This is the upper face of a public guide robot: it frames the touchscreen and closes the head.

- Datum: the centre of the head bowl's rim, in its top plane, which leans 15 degrees toward the user. The rim is a rounded square, 363 x 347 outside. "Near" is the user's side.
- Screen glass: 246 x 172, centred 4 to the far side, its face 4.5 above the datum. A soft open-cell foam round it, against dust, is squeezed to 3.5.
- Camera: barrel 6.2 across, 123 to the far side, its tip 12 up, wide view.
- Two speakers, 42 x 22, lie 35 either side of the middle and 123 to the near side.
- Blocks bonded along the near and far edges will carry the cover on the rim.
- A hand leans on the near edge with 100 N.
- Fingers must reach the glass's edge; spilt drops must run off outside the bowl.
- White, wiped daily. 60 a year.

Large, white, smooth and few: that asks for a vacuum-formed shell. I use 3 mm ABS and rout the openings afterwards.

The outline is 370 x 354 and the cover 16 high. Its wall has 3 degrees of draft and rolls over into the top across 19 mm, which forms evenly and is kind to a leaning wrist. The edge hangs 2 below the bowl's rim, outside it, so drops that reach it fall clear; the sunk screen and the speakers' holes can still catch some. There a bare cover would miss the need: drops run down the lean to the 105 holes and to the foam at the glass's near edge, and the camera's dish leads others to the gap of 0.4 round its barrel; all three would let them into the head. So I put a water-repellent acoustic mesh, 140 x 34 and with openings of 0.15, behind the holes, with its edge in the glue between the cover and the speakers' pod, and a soft closed-cell foam ring, 10 across and 3 thick, round the barrel, where the cover squeezes it to 2 against the camera's body. The head's cooling air leaves by the speakers' holes too, so the mesh must be no finer. Of the designer of the foam round the glass I ask a skin of silicone rubber, 0.2 thick, on its inner edge and underside, so that what is caught, though it doesn't run off, stays on top until it is wiped off. A closed-cell foam there would press several times as hard, and could force the cover off the hooks that hold it down.

The opening, 250 x 180, shows the whole glass. Round it the top is sunk 3 deep, widening from 256 x 186 to 270 x 200, so a fingertip comes close to the glass's edge. The underside of this recess also presses the foam.

The speakers get 105 holes of 2.5 at a pitch of 6, over 123 x 27. The camera looks through a 7 mm hole with a 140 degree dish, which keeps the cover's edge out of its view.

The model, in FreeCAD:

```python
"""Head cover. z = 0 lies on its lower edge, 2 below the datum; y points to the far side."""

import math
import FreeCAD as App
import Part
from FreeCAD import Vector

WALL = 3  # formed shells
HEAD_A, HEAD_B, HEAD_FULL = 185, 177, 3.3
COVER = dict(z0=0, z1=16, lean=3, reach=21, rise=12)
SCREEN_V, OPENING, BEVEL, BEVEL_DEEP = 4, (250, 180), (3, 10), 3
GRILLE_V, GRILLE_PITCH, GRILLE_COUNT, GRILLE_HOLE = -123, 6, (21, 5), 2.5
EYE_V, EYE_HOLE, EYE_DISH, EYE_ANGLE = 123, 7, 16, 140


def polar(r, angle):
    return r * math.cos(math.radians(angle)), r * math.sin(math.radians(angle))


GRILLE = [((i - (GRILLE_COUNT[0] - 1) / 2) * GRILLE_PITCH, GRILLE_V + (j - (GRILLE_COUNT[1] - 1) / 2) * GRILLE_PITCH)
          for j in range(GRILLE_COUNT[1]) for i in range(GRILLE_COUNT[0])]


def squircle(a, b, full, inset, z):
    """An outline between an ellipse (full = 2) and a rectangle, set in evenly all round."""
    points = []
    for k in range(32):
        c, s = polar(1, 90 + k * 360 / 32)
        r = (abs(c / a) ** full + abs(s / b) ** full) ** (-1 / full)
        normal = Vector(math.copysign(abs(c / a) ** (full - 1), c) / a, math.copysign(abs(s / b) ** (full - 1), s) / b, 0)
        normal.normalize()
        points.append(Vector(r * c, r * s, z) - normal * inset)
    curve = Part.BSplineCurve()
    curve.interpolate(Points=points, PeriodicFlag=True, Parameters=[float(k) for k in range(33)])
    return Part.Wire([curve.toShape()])


def rounded_rectangle(width, height, r, z):
    """A rectangle with round corners, centred on the screen."""
    x, y = width / 2 - r, height / 2 - r
    centres = [Vector(x, SCREEN_V + y, z), Vector(-x, SCREEN_V + y, z),
               Vector(-x, SCREEN_V - y, z), Vector(x, SCREEN_V - y, z)]
    out = [Vector(r, 0, 0), Vector(0, r, 0), Vector(-r, 0, 0), Vector(0, -r, 0)]
    edges = []
    for k in range(4):
        n = (k + 1) % 4
        edges.append(Part.makeCircle(r, centres[k], Vector(0, 0, 1), 90 * k, 90 * (k + 1)))
        edges.append(Part.makeLine(centres[k] + out[n], centres[n] + out[n]))
    return Part.Wire(edges)


def dome(outline, z0, z1, lean, reach, rise, wall=0, past=0):
    """A drafted wall that rounds over into a flat top; outline(inset, z) gives its sections. With wall: the room inside."""
    slope, last = math.tan(math.radians(lean)), 84
    first = math.degrees(math.atan(slope * rise / reach))
    lift = lambda angle: math.sin(math.radians(angle)) / math.sin(math.radians(last))
    centre = (z1 - rise + rise * lift(first) - z0) * slope + polar(reach, first)[0]
    angles = [first + (last - first) * k / 5 for k in range(6)]
    rows = [(centre - polar(reach - wall, a)[0], z1 - rise + (rise - wall) * lift(a)) for a in angles]
    foot = (rows[0][0] - (rows[0][1] - z0 + past) * slope, z0 - past)
    skirt = Part.makeLoft([outline(*foot), outline(*rows[0])], True)
    crown = Part.makeLoft([outline(*row) for row in rows], True, False, False, 8)
    return skirt.fuse(crown)


def cover_body(wall=0, past=0):
    """The head's cover with the bevelled recess round the screen. With wall: the room inside."""
    body = dome(lambda inset, z: squircle(HEAD_A, HEAD_B, HEAD_FULL, inset, z), **COVER, wall=wall, past=past)
    slope = (BEVEL[1] - BEVEL[0]) / BEVEL_DEEP
    wider = wall * (math.hypot(1, slope) - slope)
    sections = []
    for z, grow in ((-BEVEL_DEEP, BEVEL[0] + wider), (1, BEVEL[1] + slope + wider)):
        sections.append(rounded_rectangle(OPENING[0] + 2 * grow, OPENING[1] + 2 * grow, 3 + grow / 3,
                                          COVER["z1"] - wall + z))
    return body.cut(Part.makeLoft(sections, True))


cover = cover_body().cut(cover_body(WALL, 1))
opening = Part.Face(rounded_rectangle(*OPENING, 2, 0)).extrude(Vector(0, 0, COVER["z1"]))
cover = cover.cut(opening)

# a water-repellent mesh is glued behind them
cover = cover.cut([Part.makeCylinder(GRILLE_HOLE / 2, 2 * COVER["z1"], Vector(x, y, 0)) for x, y in GRILLE])

# a foam ring under it seals the camera's barrel
cover = cover.cut(Part.makeCylinder(EYE_HOLE / 2, 2 * COVER["z1"], Vector(0, EYE_V, 0)))
dish_depth = EYE_DISH / 2 / math.tan(math.radians(EYE_ANGLE / 2))
cover = cover.cut(Part.makeCone(EYE_DISH / 2, 0, dish_depth, Vector(0, EYE_V, COVER["z1"]), Vector(0, 0, -1)))

result = cover
Part.show(result)
```
